When a robot's column turns too far, a finger under it must push a buffer block along a slot until it jams. We need the finger.

It hangs under the flange of the column's reducer. Datum: the turning axis, the flange's underside, and x through the finger's middle. The flange is 480 across. Its M12 screws sit every 15 degrees on a 444 circle, one of them on x, with heads 12 high. Between the screws the flange's rim is notched from below, 27 wide, 22 inward and 40 high. Screws may be lengthened to hold the finger, and the flange may be recessed 12.5 round them. The reducer's barrel, 410 across, continues below the flange.

The block's steel face spans radii 250 to 350 and reaches 70 below the flange. The window through which the finger passes ends at radius 326 and 60 below the flange.

Force: 120 kN at radius 290, square to x, from either side. It happens rarely, but must leave no damage. 300 a year.

The push comes from both sides and the finger keeps turning while it pushes, so its end is a round nose, 60 mm across and 50 high, centred at radius 290. It reaches radius 320 and 55 below the flange, inside the window.

The foot spreads along the flange to four screws, at 15 and 30 degrees each side, and stays 2 mm off the barrel. Screws alone would slip, so each sits in a 20 mm spring sleeve, half in the foot and half in the flange. The worst sleeve takes about 45 kN.

The neck behind the nose is 62 mm wide and 30 thick, with a 15 mm rib. There 120 kN x 49 mm gives about 230 MPa, which asks for 42CrMo4.

Foot, rib and nose in one piece suit a sand casting with 2 degrees of draft. Only the flange face, the holes, the screw seats and the round of the nose are machined, with a pocket for the head on x. The nose is then induction-hardened.

Left as cast, the nose has a ridge round its middle, where its draft meets the parting line. There 120 kN presses with over 4,000 MPa; hardened steel dents from about 3,000. So the nose is cast with 3 mm to spare and, before hardening, milled upright from flank to flank, to 60 mm across. With the milled edges rounded off by hand, the force has a line about 35 mm long, and presses with about 2,050 MPa.

The model, in CadQuery:

```python
"""Stop cam. z = 0 is the flange's underside, and z points down, away from the flange."""

import math
import cadquery as cq

CLEAR = {3: 3.4, 5: 5.5, 6: 6.6, 8: 9, 10: 11, 12: 13.5, 16: 17.5, 20: 22, 24: 25}
STOCK, DRAFT = 3, 2
NOSE_X = 290
NOSE_D = 60
NOSE_HEIGHT = 50
CAM_SIDE = [(NOSE_X + 12, 27), (241, 31), (232, 76), (199, 140), (168, 123), (192, 82), (208, 27)]
STOP_CAM_FOOT, CAM_RIB, CAM_SLEEVE = 30, (88, 54, 15), (20, 16, 24)
STOP_CAM = CAM_SIDE + [(x, -y) for x, y in CAM_SIDE[::-1]]


def polar(radius, angle):
    return radius * math.cos(math.radians(angle)), radius * math.sin(math.radians(angle))


def lean(height):
    return abs(height) * math.tan(math.radians(DRAFT))


STOP_CAM_SPOTS = [polar(444 / 2, angle) for angle in (15, -15, 30, -30)]

r, half, (length, width, height) = NOSE_D / 2 + STOCK, NOSE_HEIGHT / 2, CAM_RIB

foot = (
    cq.Workplane("XY", origin=(0, 0, STOP_CAM_FOOT))
    .placeSketch(cq.Sketch().polygon(STOP_CAM + STOP_CAM[:1]).vertices().fillet(10))
    .extrude(-STOP_CAM_FOOT, taper=DRAFT)
)

# A drafted rib from the foot to the nose
rib = (
    cq.Workplane("XY", origin=(NOSE_X + 8 - length / 2, 0, STOP_CAM_FOOT))
    .placeSketch(
        cq.Sketch()
        .rect(length + 2 * lean(height), width + 2 * lean(height))
        .vertices()
        .fillet(10 + lean(height))
    )
    .extrude(height, taper=DRAFT)
)

nose_profile = [(0, -half), (r - lean(half), -half), (r, 0), (r - lean(half), half), (0, half)]
nose = (
    cq.Workplane("XZ", origin=(NOSE_X, 0, STOP_CAM_FOOT))
    .placeSketch(cq.Sketch().polygon(nose_profile + nose_profile[:1]).vertices("not <X").fillet(14))
    .revolve(360, (0, 0, 0), (0, 1, 0))
)

outside = foot.union(rib).union(nose)

# Screw holes with sleeve seats in the underside, a blind hole between them, and spot faces for the screw heads
piece = (
    outside.copyWorkplane(cq.Workplane("XY"))
    .pushPoints(STOP_CAM_SPOTS)
    .circle(CLEAR[12] / 2)
    .cutBlind(STOP_CAM_FOOT + 1)
    .copyWorkplane(cq.Workplane("XY"))
    .pushPoints(STOP_CAM_SPOTS)
    .circle(CAM_SLEEVE[0] / 2)
    .cutBlind(CAM_SLEEVE[2] / 2 + 0.5)
    .copyWorkplane(cq.Workplane("XY"))
    .pushPoints([(444 / 2, 0)])
    .circle(20 / 2)
    .cutBlind(13)
    .copyWorkplane(cq.Workplane("XY", origin=(0, 0, STOP_CAM_FOOT - 1)))
    .pushPoints(STOP_CAM_SPOTS)
    .circle(22 / 2)
    .cutBlind(STOCK)
)

# The nose is milled upright round its front and a little way back along both flanks, before it is hardened. Its edges are then rounded off by hand, which isn't drawn
milled = (
    cq.Workplane("XY", origin=(NOSE_X + 10, 0, 0))
    .rect(60, NOSE_D + 20)
    .extrude(NOSE_HEIGHT + 10)
    .cut(
        cq.Workplane("XY", origin=(NOSE_X - 20, 0, 0))
        .slot2D(40 + NOSE_D, NOSE_D)
        .extrude(NOSE_HEIGHT + 10)
    )
)

result = piece.cut(milled)
```
